- Supports the two rear seating pins of a wafer pod under a thin deck pan. One for each of a cart's two decks, 400 a year.
- Datum: the pan's underside, z = 0, and the cart's centreline, x = 0.
- The pan is 2 mm thick, with 12.2 mm holes at x ±115 that set the places of two round bosses.
- Each boss is 12 mm across and reaches z = −20. It must be held at two levels, because a pod can knock its pin sideways with 150 N.
- Side rails have their inner faces at x ±310. Each has a 3 mm air hole at z = −10, which must open into this part's hollow, if it has one.
- Room: 25 mm below the pan, down to the level of the rails' undersides.
- Load: 90 N down on each pin, with less than 2 mm of sag.
- Pan, bosses and rails are 304 stainless. No pocket may hold wiping liquid.

Each boss must be held at two levels against a knock, so the member has to grip it well below the pan. A 20 × 20 × 1.5 mm box tube does this with its bottom wall, welded to the boss 20 mm below the pan; the boss's seam with the pan is the upper hold. The tube's top wall only lets the boss through. It fits the 25 mm of room and ends level with the bosses.

It is 304, like everything it is welded to, and is sawn square to 620 mm to fit between the rails. Its open ends cover the rails' air holes, so the hollow breathes during welding and is closed afterwards.

Holes of 12.3 mm go through the top and bottom walls at x ±115. They are slightly larger than the pan's, so the pan places the bosses.

These holes are the weakest sections: 90 × 195 / 292 mm³ = 60 MPa, without counting the welded bosses. That is well under the yield of 304. The sag is about 0.6 mm.

The model, in build123d:

```python
"""Rear cross member. Here z = 0 is the tube's middle, 10 mm below the pan's underside."""

from build123d import *

WIDTH, DEPTH = 680, 630
TUBE, CORNER = 30, 2
WALL = 1.5
LOWER_DECK, UPPER_DECK = 230, 680  # top of the rails, level with the mats
RIM_W, RIM_H = 25, 40  # both decks; as high as the pins, so that a displaced pod meets them
CROSS, CROSS_HOLE = 20, 12.3  # a tube under each row of pins
VENT = 3
SHEET = 2
FOOT_T = 4
HANDLE_SPAN = 510
POD_Y = -40  # the wafers' axis; the one pin pattern of SEMI E57 serves both decks
PIN_X, PIN_DOOR_Y, PIN_BACK_Y = 115, 80, -120
CASTOR_H = 145
LEG_X = (WIDTH - TUBE) / 2
INNER_W, INNER_D = WIDTH - 2 * TUBE, DEPTH - 2 * TUBE
LEG_FOOT = CASTOR_H + FOOT_T
LEG_L = UPPER_DECK - TUBE - LEG_FOOT
TOP, UNDER, INNER, OUTER = 0, 180, -90, 90
TO_RIM = [(0, 0, VENT, TOP)]
TO_RAIL = [(0, (RIM_W - TUBE) / 2, VENT, UNDER)]
TO_CROSS = [(POD_Y + y, 0, VENT, INNER) for y in (PIN_BACK_Y, PIN_DOOR_Y)]
TO_LEGS = [(side * (LEG_X - TUBE / 4), 0, VENT, UNDER) for side in (-1, 1)]
TO_HANDLE = [(side * HANDLE_SPAN / 2, 0, VENT, OUTER) for side in (-1, 1)]
TO_LOWER_RAILS = [(LEG_FOOT + LEG_L / 2 - LOWER_DECK + TUBE / 2, 0, VENT, wall) for wall in (TOP, INNER)]
TO_AIR = [(0, 0, VENT, UNDER)]
TUBES = {
    "leg": (LEG_L, TUBE, TUBE, (), TO_LOWER_RAILS),
    "top_front_rail": (WIDTH, TUBE, TUBE, (-1, 1), []),
    "top_side_rail": (DEPTH, TUBE, TUBE, (-1, 1), TO_CROSS),
    "top_rear_rail": (WIDTH, TUBE, TUBE, (-1, 1), TO_RIM + TO_LEGS + TO_HANDLE),
    "lower_front_rail": (INNER_W, TUBE, TUBE, (), []),
    "lower_side_rail": (INNER_D, TUBE, TUBE, (), TO_RIM + TO_CROSS + TO_AIR),
    "lower_rear_rail": (INNER_W, TUBE, TUBE, (), TO_RIM),
    "front_cross_member": (INNER_W, CROSS, CROSS, (), [(0, 0, CROSS_HOLE, wall) for wall in (TOP, UNDER)]),
    "rear_cross_member": (INNER_W, CROSS, CROSS, (), [(x, 0, CROSS_HOLE, wall) for wall in (TOP, UNDER) for x in (-PIN_X, PIN_X)]),
    "lower_side_rim": (INNER_D, RIM_W, RIM_H, (), TO_RAIL),
    "lower_rear_rim": (INNER_W, RIM_W, RIM_H, (), TO_RAIL),
    "upper_side_rim": (DEPTH - SHEET, RIM_W, RIM_H, (1,), []),
    "upper_rear_rim": (WIDTH, RIM_W, RIM_H, (-1, 1), TO_RAIL),
}


def on_wall(w, h, along, across, wall):
    """A place on a box tube's outside, with z pointing out."""
    return Rot(X=wall) * Pos(along, across, (h if wall in (TOP, UNDER) else w) / 2)


def box_tube(length, w, h, mitred, holes):
    """Along x, about its middle; mitres leave the outer face, at -y, longest."""
    with BuildPart() as tube:
        with BuildSketch(Plane.YZ):
            RectangleRounded(w, h, CORNER)
            RectangleRounded(w - 2 * WALL, h - 2 * WALL, CORNER - WALL, mode=Mode.SUBTRACT)
        extrude(amount=length / 2, both=True)
        for end in mitred:
            split(bisect_by=Plane((end * length / 2, -w / 2, 0), z_dir=(-end, -1, 0)))
        for along, across, d, wall in holes:
            with Locations(on_wall(w, h, along, across, wall)):
                Cylinder(d / 2, 4 * WALL, mode=Mode.SUBTRACT)
    return tube.part


result = box_tube(*TUBES['rear_cross_member'])
```
